Each digging scoop on our robot is a curved sheet shell and a flat back plate, closed at both sides. Please design the piece that closes a side and ties the sheets together. With six scoops we need 12 a year.

Datum: the centre of the shell's curve, on the back plate's inner face; forward is toward the mouth. The shell is a quarter circle of 83 mm inside radius, then runs straight forward for 28 mm to the lip. Both sheets are 1.5 mm aluminium and have holes for 2.9 x 13 tapping screws: in the back plate at 18, -26 and -65; in the shell at 18 forward, and on the curve at 35 and 81 degrees from its top. Two 10 mm steel sleeves hang the scoop on its chain, at (-56, 14) and (1, 29). A 2 mm aluminium cheek of the same outline is glued to the piece's outer face, flush with the sheets' side edges; the sheets' holes lie 11 mm in from those edges. Each sleeve's flange is clamped to the cheek's outer face. The sleeve reaches 19 mm in from there, and the chain pulls on it up to 18 mm outside.

A stone at one side can load a sleeve with 830 N. The scoops ride on a moving chain, so weight counts.

The screws enter from the edge, all round the outline, so the piece must be thick enough to hold them. At 18 mm, plywood weighs about 90 g and aluminium would weigh 370 g. Over 12 pieces that is 3.4 kg less on the chain. I route it from 18 mm sheet.

The outline follows the sheets exactly: 83 mm radius, 28 mm straight, 111 mm long in all. The shell therefore bears on the edge all along, and only fine dust can work in between.

Six pilot holes, 2.1 mm in diameter and 14 mm deep, are drilled into the edge in a jig at the sheets' holes. Without them a screw would split the plies. They stay clear of the sleeves' holes.

Two 10 mm holes take the sleeves. The chain pulls up to 19 mm outside the middle of the cheek, so a sleeve tilts there and presses hardest at its inner end, 18 mm further in. Even with no help from the clamped flange, the wood sees 3 x 830 x 19 / (10 x 18²) = 14.6 MPa at that end. Plywood bears 40 MPa or more round a bolt of this size.

The part in build123d (millimetres):

```python
"""Scoop end: X points forward to the mouth, Y away from the back plate, and the brief's datum lies at (2, -14)."""

from build123d import *

SCOOP_R = 83
SCOOP_FLAT = 28
SCOOP_MOUTH = 30
SCOOP_BACK = -14
END_T = 18
SLEEVES = ((-54, 0), (3, 15))
SLEEVE_HOLE = 10
SCOOP_ARC_Y = SCOOP_MOUTH - SCOOP_FLAT
LIP_SCREW_Y, SHELL_SCREW_ANGLES, BACK_SCREW_YS = 20, (35, 81), (20, -24, -63)
PILOT_D = 2.1
PILOT_DEPTH = 14


def across(x, y=0, z=0, way=1, turn=0):
    """A frame in the scoop's axes (X across, Y forward, Z away from the back plate): its Z points across (way 1: along X), and its X is turned from Y toward Z."""
    return Location(Plane((x, y, z), (0, 1, 0), (way, 0, 0))) * Rot(0, 0, way * turn)


FLIP = Rot(180, 0, 0)


def scoop_side(radius, plane=Plane.XY):
    with BuildSketch(plane) as sketch:
        with BuildLine():
            Polyline((SCOOP_ARC_Y - radius, SCOOP_BACK), (SCOOP_MOUTH, SCOOP_BACK), (SCOOP_MOUTH, SCOOP_BACK + radius), (SCOOP_ARC_Y, SCOOP_BACK + radius))
            CenterArc((SCOOP_ARC_Y, SCOOP_BACK), radius, 90, 90)
        make_face()
    return sketch.sketch


def shell_screws(x, lift):
    arc = [Location((x, SCOOP_ARC_Y, SCOOP_BACK), (angle, 0, 0)) * Pos(0, 0, SCOOP_R + lift) for angle in SHELL_SCREW_ANGLES]
    return [Pos(x, LIP_SCREW_Y, SCOOP_BACK + SCOOP_R + lift), *arc]


def back_screws(x, lift):
    return [Pos(x, y, SCOOP_BACK - lift) * FLIP for y in BACK_SCREW_YS]


def make_scoop_plate(thickness):
    with BuildPart() as plate:
        extrude(scoop_side(SCOOP_R), thickness / 2, both=True)
        with Locations(*SLEEVES):
            Hole(SLEEVE_HOLE / 2)
    return plate.part


with BuildPart() as end:
    add(make_scoop_plate(END_T))
    with Locations(*[across(0).inverse() * at for at in shell_screws(0, 0) + back_screws(0, 0)]):
        Cylinder(PILOT_D / 2, 2 * PILOT_DEPTH, mode=Mode.SUBTRACT)

result = end.part
```
